- Moves the cutter's iron support in a hand plane 1.2 mm forward or back, through a forked tab.
- Datum: the tab's front face at mid-travel. The tab is 1.5 mm thick and 13 mm wide, with an open slot 6.4 mm wide that drops over the screw from above.
- The screw turns in the plane's body, in a hole tapped 6.35 mm × 1.058 mm (1/4-24), 14 mm deep. Its mouth is 6.6 mm ahead of the datum.
- Force: 80 N either way.
- Room about the axis: ahead of the datum, the support's underside 6.6 mm above at the closest; behind it, another screw's head 9 mm above; the floor 8 mm below. A handle 33 mm behind the datum leaves space for an offset screwdriver only.
- 8,000 a year, for damp workshops.

The fork has to be pushed and pulled, so it sits in a groove between two collars. These are 11 mm in diameter and overlap each tine by 2.3 mm. The groove is 1.85 mm wide for the 1.5 mm tab, which costs a third of a turn on reversing but lets the tab drop in easily. Its neck is 6 mm, inside the 6.4 mm slot.

Two collars with a narrow neck between them cannot be headed, so the screw is turned from free-cutting steel bar, then slotted and blackened.

The front collar is 3 mm thick and the shank beyond it 14 mm long. At mid-travel about 10.5 mm are in the body. At the forward end there are about 12 mm, still short of the 14 mm tapped, and the collar keeps 2 mm off the body. The rear head is 5 mm thick and has a slot 1.2 mm wide and 1.6 mm deep.

The model, in FreeCAD:

```python
"""Adjusting screw. The groove for the tab starts at z = 0, 0.175 mm ahead of the datum at mid-travel, and Z runs back to the slotted head."""

import FreeCAD as App
import Part
from FreeCAD import Vector

ADJUSTER_D = 6.35
ADJUSTER_HEAD_D, ADJUSTER_NECK_D, ADJUSTER_GROOVE, ADJUSTER_COLLAR, ADJUSTER_HEAD, ADJUSTER_SHANK = 11, 6, 1.85, 3, 5, 14
DRIVER_SLOT = (1.2, 1.6)
CHAMFER = 0.6

slot_width, slot_depth = DRIVER_SLOT

bottom = -ADJUSTER_COLLAR - ADJUSTER_SHANK
top = ADJUSTER_GROOVE + ADJUSTER_HEAD

shank = Part.makeCylinder(ADJUSTER_D / 2, ADJUSTER_SHANK, Vector(0, 0, bottom))
collar = Part.makeCylinder(ADJUSTER_HEAD_D / 2, ADJUSTER_COLLAR, Vector(0, 0, -ADJUSTER_COLLAR))
neck = Part.makeCylinder(ADJUSTER_NECK_D / 2, ADJUSTER_GROOVE)
head = Part.makeCylinder(ADJUSTER_HEAD_D / 2, ADJUSTER_HEAD, Vector(0, 0, ADJUSTER_GROOVE))
screw = shank.multiFuse([collar, neck, head]).removeSplitter()

end_edges = [
    e for e in screw.Edges
    if abs(e.CenterOfMass.z - bottom) < 1e-4 or abs(e.CenterOfMass.z - top) < 1e-4
]
screw = screw.makeChamfer(CHAMFER, end_edges)

slot = Part.makeBox(30, slot_width, slot_depth, Vector(-15, -slot_width / 2, top - slot_depth))
screw = screw.cut(slot)

result = screw
Part.show(result)
```
